One shaft at the top of a pallet dispenser turns two chain sprockets together and carries the gearmotor that drives it.

Positions are along the shaft from its middle.

- Bearings: two pillow blocks, bore 50 mm, at ±905.
- Sprockets: pitch radius 69 mm, chain lines at ±995, hubs from there 55 mm inward, bore 50 mm, keyways for 14 × 9 keys.
- Gearmotor: hollow bore 50 mm with the same keyway, from −833 to −622.
- Side skins of the cabinet at ±1,025.
- Full load: 6.2 kN down at each chain line, 3.6 kN up at the left bearing, 770 N m in all, half to each sprocket. The drive's peak is 2.5 times this.
- The right chain may lag the left by no more than 1 mm through twist.
- Slow, reversing duty at 14 rpm for a million pallets; 30 a year.

Every bore is 50 mm, so I keep one diameter from end to end: bright C45 bar, 2,014 mm long, with milled keyseats and an oiled finish. Set screws in the hubs and bearings hold things along it, so no shoulders need turning.

Bending peaks where the shaft enters the gearmotor: 6.2 × 162 − 3.6 × 72 = 745 N m, or 61 MPa. At the drive's peak it is about 150. Half the torque twists the long right part by 0.013 rad and the short left part by 0.0015; at the sprocket's 69 mm radius the right chain lags the left by about 0.8 mm.

The keyseats are closed, 14 mm wide, 5.5 deep and 56 long. One lies under each sprocket hub at ±971. The gearmotor gets two, at −778 and −698, because it passes on the whole torque: at peak, one key would press its hub with about 520 MPa, two with 260.

The model, in CadQuery:

```python
"""Lift shaft."""

import cadquery as cq

LIFT_CHAIN_X = 995
BEARER_X = 905
BEARER_W = 124
SHAFT_D = 50
SHAFT_X = 1007
KEY_W, KEY_H, KEY_DEPTH, KEY_LENGTH = 14, 9, 5.5, 56
GEARBOX_GAP = 10
GEARBOX_X = BEARER_W / 2 + GEARBOX_GAP - BEARER_X
SHAFT_KEY_XS = (24 - LIFT_CHAIN_X, GEARBOX_X + 55, GEARBOX_X + 135, LIFT_CHAIN_X - 24)

# Closed keyseats on top of a shaft that lies along x.
keyseats = (
    cq.Workplane("XY")
    .workplane(offset=SHAFT_D / 2 - KEY_DEPTH)
    .pushPoints([(x, 0) for x in SHAFT_KEY_XS])
    .slot2D(KEY_LENGTH, KEY_W)
    .extrude(KEY_H)
)

result = (
    cq.Workplane("YZ")
    .workplane(offset=-SHAFT_X)
    .circle(SHAFT_D / 2)
    .extrude(2 * SHAFT_X)
    .cut(keyseats)
)
```
